At the back of a welding robot's elbow, a 116 mm opening and a motor notch beside it must be closed against spatter, while a steel guide tube of 55 mm outside diameter for the torch cable is held on the opening's centre. With that centre as datum, x to the arm's left and y down, the housing has six M4 threads on a 130 mm circle, the first on x, and the notch runs from x = -49 to the housing's side at -112, between y = -9 and -72. The plate also carries an M20 panel socket with a 1 mm flat and a 23 mm flange behind, two M12 × 1 hose unions of 14 mm across flats, and an M4 cable clip at (-48.3, 12.9); loads are cable pulls of a few tens of newtons, and 3,000 are made a year.

One flat piece can do all of this. A 142 mm disc covers the opening and leaves 6 mm outside the screw circle. An ear reaching to x = -112 and y = -78 shuts the notch.

The plate is S235, because the steel tube is welded into its 55.2 mm hole. At 4 mm it gives the M12 × 1 unions four turns of thread and the M4 clip more than five. Laser cutting makes the outline and the socket's flatted hole in one pass; the threads follow in a jig.

Socket and unions must fit the ring between the tube at 27.5 mm radius and the opening's edge at 58. I put the socket's centre at 45 mm, where its flange spans 33.5 to 56.5, and the unions at 44.

The model, in OpenSCAD:

```openscad
// Back plate.

$fn = 192;

CLEARANCE_4 = 4.5;
USER_D = 20;
UNION_D = 12;
USER_FLAT = 1;
BAY_FACE = -112;
BACK_PLATE = [142, 4];  // diameter, thickness
BACK_SCREWS = circle_of(130, 6);
ROLL_CLIPS = 50;
BACK_CLIP_ANGLE = 195;
BACK_SOCKET = polar(45, 80);
BACK_CLIP = polar(ROLL_CLIPS, -BACK_CLIP_ANGLE);
BACK_UNIONS = [polar(44, -15), polar(44, -42)];
GUIDE_TUBE_D = 55;
BACK_EAR = [BAY_FACE, -78, 6];  // outer corner x, y, corner radius

function polar(radius, angle) = radius * [cos(angle), sin(angle)];

function circle_of(diameter, count, start = 0) =
    [for (k = [0 : count - 1]) polar(diameter / 2, start + 360 * k / count)];

module ear() {
    // The corner at the origin lies inside the round plate.
    offset(r = BACK_EAR[2])
        offset(delta = -BACK_EAR[2])
            translate([BACK_EAR[0], BACK_EAR[1]])
                square([-BACK_EAR[0], -BACK_EAR[1]]);
}

module flatted_bore(diameter, depth) {
    intersection() {
        circle(d = diameter);
        translate([-diameter - depth, -diameter])
            square([1.5 * diameter, 2 * diameter]);
    }
}

module holes(points, diameter) {
    for (p = points)
        translate(p)
            circle(d = diameter);
}

linear_extrude(height = BACK_PLATE[1])
    difference() {
        union() {
            circle(d = BACK_PLATE[0]);
            ear();
        }
        translate(BACK_SOCKET)
            flatted_bore(USER_D + 0.3, USER_FLAT);
        holes([[0, 0]], GUIDE_TUBE_D + 0.2);
        holes(BACK_SCREWS, CLEARANCE_4);
        holes(BACK_UNIONS, UNION_D);
        holes([BACK_CLIP], 4);
    }
```
